Two flat side pieces, one on each side, join a multirotor's landing leg to the clamps on its frame. Design one of them; both are identical.

Datum: the inboard clamp screw, with x outboard and z up.
- Clamp screws, M3: (0, 0) and (40, 0) mm.
- Leg socket screws, M3: (18.6, -33.7) and (37.3, -26.3) mm.
- The three faces behind the part, one on each clamp and one on the leg socket, are flush. The screws are 6 mm long and need 4 mm in the metal.
- A hub plate ends 9 mm inboard of the datum. At the two clamps, screw heads come down to z = 9 mm.

In a hard landing each piece carries 55 N upward, acting up to 260 mm outboard of the datum as the leg springs. It works outdoors in dry, dusty weather and should be light and cheap. The yearly quantity is 400.

The load is in the plane of the part, so a flat plate is enough. I rout it from 2 mm phenolic laminate, which is light, cheap and needs no tooling. The 6 mm screws then reach 4 mm into the metal.

The socket screws are the hard spot. They are 20 mm apart, and the foot's force acts up to 232 mm outboard of their middle. That gives 55 × 232 / 20 = 638 N on each, about 665 N with the direct share. On 3 x 2 mm of laminate this is 111 MPa of bearing pressure, which is still to be tested, so I keep both holes' centres at least 6 mm from the edge, two screw diameters.

The outline widens at the top to take both clamp screws and tapers down round the socket screws. Its upper edge stays at or below 7.5 mm, under the screw heads, and its inboard edge at -5 mm, clear of the hub plate. Seven 3 mm slots and six spare 3.2 mm holes lie among the loaded screws.

The part in FreeCAD (millimetres):

```python
"""Leg cheek.

The origin is the aircraft's centre, at the height of the booms' axes. x points outboard, and the brief's z is drawn along y.
The brief's datum, the inboard clamp screw, is at (130, -18) here.
"""

import math
import FreeCAD as App
import Part
from FreeCAD import Vector

HUB_Z = 450  # the booms' axes above the floor
M3_CLEAR = 3.2
PLATE_T = 2
WINDOW_R = 2
LEG_CLAMP_RS = (130, 170)
SKID_X = 310
FOAM_D = 32
SKID_Z = FOAM_D / 2
LEG_SPLAY = 21.5
LEG_TOP_Z = 402
LEG_SPAN = (LEG_TOP_Z - SKID_Z) / math.cos(math.radians(LEG_SPLAY))  # from the skid's axis to the socket's screws
LEG_TOP_X = SKID_X - LEG_SPAN * math.sin(math.radians(LEG_SPLAY))
SOCKET_SCREWS = 20
CHEEK_SCREW_Z = -18
CHEEK_OUTLINE = ((125, -10.5), (125, -39), (145, -60), (173.5, -48.5), (178, -28), (178, -10.5), (164, -10.5), (161, -12.5), (139, -12.5), (136, -10.5))
CHEEK_SLOTS = ((138, -35, 9), (144, -35, 13), (150, -37, 10), (156, -36, 9), (144, -19, 7), (150, -19, 7), (156, -19, 7))  # x, z, length
CHEEK_SLOT_W, CHEEK_HOLE_XS, CHEEK_HOLE_Z = 3, (138, 162), -25


def rounded_polygon(points, radius, thickness):
    corners = [Vector(x, y, 0) for x, y in points]
    face = Part.Face(Part.makePolygon(corners + corners[:1]))
    plate = face.extrude(Vector(0, 0, thickness))
    upright = [e for e in plate.Edges if e.BoundBox.ZLength > thickness / 2]
    return plate.makeFillet(radius, upright)


def slot(x, y, length, width, thickness):
    r = width / 2
    low, high = y - length / 2 + r, y + length / 2 - r
    a, b = Vector(x + r, low, 0), Vector(x + r, high, 0)
    c, d = Vector(x - r, high, 0), Vector(x - r, low, 0)
    wire = Part.Wire([
        Part.LineSegment(a, b).toShape(),
        Part.Arc(b, Vector(x, high + r, 0), c).toShape(),
        Part.LineSegment(c, d).toShape(),
        Part.Arc(d, Vector(x, low - r, 0), a).toShape(),
    ])
    return Part.Face(wire).extrude(Vector(0, 0, thickness))


def polar(out, across, angle):
    p = App.Rotation(Vector(0, 0, 1), angle).multVec(Vector(out, across, 0))
    return p.x, p.y


SOCKET_HOLES = [polar(side * SOCKET_SCREWS / 2, 0, LEG_SPLAY) for side in (1, -1)]
CHEEK_SCREWS = [(r, CHEEK_SCREW_Z) for r in LEG_CLAMP_RS] + [(LEG_TOP_X + x, LEG_TOP_Z - HUB_Z + z) for x, z in SOCKET_HOLES]

cheek = rounded_polygon(CHEEK_OUTLINE, WINDOW_R, PLATE_T)
cutters = [slot(x, z, length, CHEEK_SLOT_W, PLATE_T) for x, z, length in CHEEK_SLOTS]
holes = CHEEK_SCREWS + [(x, CHEEK_SCREW_Z) for x in CHEEK_HOLE_XS] + [(x, CHEEK_HOLE_Z) for x in CHEEK_HOLE_XS + LEG_CLAMP_RS]
cutters += [Part.makeCylinder(M3_CLEAR / 2, PLATE_T, Vector(x, z, 0)) for x, z in holes]

result = cheek.cut(cutters)
Part.show(result)
```
